- Keeps a drive wheel at its distance from the bearing behind it, and turns with both at 250 rpm.
- Datum: the bearing's outer face. The wheel hub's inner face is 7 mm away.
- Bearing: 6001. Its turning inner ring is about 17 mm outside; the spacer must touch nothing else of the bearing.
- Shaft: 11.98 mm from the wheel's end to the datum, where the bearing's 12.006 mm seat begins. The spacer slides on from the wheel's end.
- A fixed cap, 3 mm thick with a 24 mm hole, surrounds it.
- An end screw clamps wheel, spacer and inner ring together with about 5 kN.
- Dusty, dry halls, no oil.
- Two per robot, so 300 a year.

The length is given: 7 mm between bearing and hub. It sets where the wheel runs, so the part is parted off and then faced to length.

The outside is 16 mm. That stays within the 17 mm inner ring, so the clamp force never reaches the seal or the outer ring. It also leaves 4 mm all round inside the fixed cap.

The bore is 12.2 mm, 0.22 mm wider than the shaft, and slides along it to the bearing without catching. Both its edges are broken by 0.3 mm.

The ring's section is π/4 x (16² − 12.2²) = 84 mm², so 5 kN presses it with 59 MPa. Stainless 303 takes that easily, turns well and needs no plating, which would add thickness to a part that sets a distance.

The model, in FreeCAD:

```python
"""Wheel spacer."""

import FreeCAD as App
import Part
from FreeCAD import Vector

BREAK = 0.3
WHEEL_W = 30
WHEEL_Y = 218
HOUSING_Y = 196
SPACER_D = 16
SPACER_BORE = 12.2
WHEEL_IN = WHEEL_Y - WHEEL_W / 2
SPACER_L = WHEEL_IN - HOUSING_Y


def ring(outer, inner, length):
    bore = Part.makeCylinder(inner / 2, length + 2, Vector(0, 0, -1))
    return Part.makeCylinder(outer / 2, length).cut(bore)


def rims(part, d):
    return [e for e in part.Edges
            if isinstance(e.Curve, Part.Circle) and abs(2 * e.Curve.Radius - d) < 0.001]


p = ring(SPACER_D, SPACER_BORE, SPACER_L)
p = p.makeChamfer(BREAK, rims(p, SPACER_BORE))

result = p
Part.show(result)
```
